- This pin joins the rod of a robot's counterbalance cylinder to a fork on its link arm.
- Fork: bore 40 mm, 144 deep from the outer face. From that face there are 47 mm of cheek, a 60 mm gap, then 37 mm of bored cheek. The bore is closed at its inner end.
- In the middle of the gap sits a needle bearing with a 40 mm bore, 40 wide, with a 9 mm spacer ring on each side.
- Pull: up to 350 bar on 1,861 mm², so 65 kN, square to the pin.
- The arm swings through 135°, many times an hour. The pin must neither turn in the fork nor creep out.
- It goes in from the outer face, where a flat area beside the bore can take a fastening. It must come out again for service.
- Glass dust and water spray outside.
- 400 a year.

Bending decides the material. With the reactions at the middle of each cheek, 102 mm apart, and the load spread over the 40 mm bearing, the moment is 1,330 Nm. On 40 mm that is 212 MPa, and it rises and falls with every swing. Plain structural steel would leave little against fatigue, so the pin is turned from tempered 42CrMo4 and ground.

It is ground to 40.02 mm, a light press in the fork, so it can't rattle. Both ends have a 1 mm chamfer to lead it through the bearing. The bore is closed, so a plain pin of 144 mm would shut in 46 cm³ of air as it enters the last 37 mm, and any excess of length would stand out of the face. This one is 143.5 mm long: flush with the outer face, it ends 0.5 mm short of the bore's floor. A flat, 0.5 mm deep, along the last 40 mm of its inner end lets the air out, and in again when the pin is pulled.

The flat reaches 3.5 mm out of the inner cheek. There the air leaves beside the spacer ring, which has 1 mm of play; if the pressing pushes the ring against the cheek, the rough cast face still lets air past. The flat ends under the ring, more than 5 mm short of the bearing, so it leads no water there. Grease on the pin's end keeps water out of the flat itself. The inner cheek is the nearer to the load and takes 34.2 kN of it. Where the flat ends, the moment is 34.2 kN x 22 mm, or 751 Nm, and the bending 120 MPa. The sharp step there can raise this about 2.5 times, to 300 MPa, which is more than in the middle. Tempered 42CrMo4 of this size bears about 400 MPa even in fully reversed bending, so the flat may face either way.

Two M8 threads, 17 deep and 10 mm either side of the centre, take a keeper plate that is also screwed to the fork. Two screws off the axis stop it turning as well as creeping. The same threads take a puller.

CAD program (FreeCAD, mm):

```python
"""Balancer pin."""

import FreeCAD as App
import Part
from FreeCAD import Vector

X, Y, Z = Vector(1, 0, 0), Vector(0, 1, 0), Vector(0, 0, 1)
TIGHT = 0.02  # the pin is this much over its bore, for a light press
PITCH = {3: 0.5, 4: 0.7, 5: 0.8, 6: 1, 8: 1.25, 10: 1.5, 12: 1.75, 16: 2, 20: 2.5, 24: 3}


def tapped(points, size, depth):
    """Tapped holes down from z = 0, each with its core drilled two pitches deeper."""
    pitch = PITCH[size]
    drilled = depth + 2 * pitch
    tools = []
    for x, y in points:
        tools.append(Part.makeCylinder(size / 2, depth, Vector(x, y, 0), -Z))
        tools.append(Part.makeCylinder((size - pitch) / 2, drilled, Vector(x, y, 0), -Z))
    return tools


PIN_D = 40
EAR_SEAT_DEPTH = 144
PIN_LENGTH = EAR_SEAT_DEPTH - 0.5  # clear of the floor of its closed bore
PIN_SCREWS = ((10, 0), (-10, 0))
PIN_HOLES = tapped(PIN_SCREWS, 8, 17)
VENT_DEPTH, VENT_LENGTH = 0.5, 40  # it lets the air out of the closed bore, and ends short of the bearing
VENT_FLAT = Part.makeBox(
    VENT_DEPTH + 1, PIN_D, 2 * VENT_LENGTH,
    Vector((PIN_D + TIGHT) / 2 - VENT_DEPTH, -PIN_D / 2, -PIN_LENGTH - VENT_LENGTH),
)  # half of its width runs out past the pin's end


def shaft(d, start, end, lead):
    """The outside (r, z) of a shaft with chamfered ends."""
    r = d / 2
    return [(r - lead, start), (r, start + lead), (r, end - lead), (r - lead, end)]


def lathe(outside):
    """Revolves a solid piece from its outside."""
    profile = [(0, outside[0][1])] + outside + [(0, outside[-1][1])]
    points = [Vector(r, 0, z) for r, z in profile]
    face = Part.Face(Part.makePolygon(points + points[:1]))
    return face.revolve(Vector(0, 0, 0), Z, 360)


PIN_OUTSIDE = shaft(PIN_D + TIGHT, -PIN_LENGTH, 0, lead=1)

part = lathe(PIN_OUTSIDE)
for tool in PIN_HOLES + [VENT_FLAT]:
    part = part.cut(tool)

result = part
Part.show(result)
```
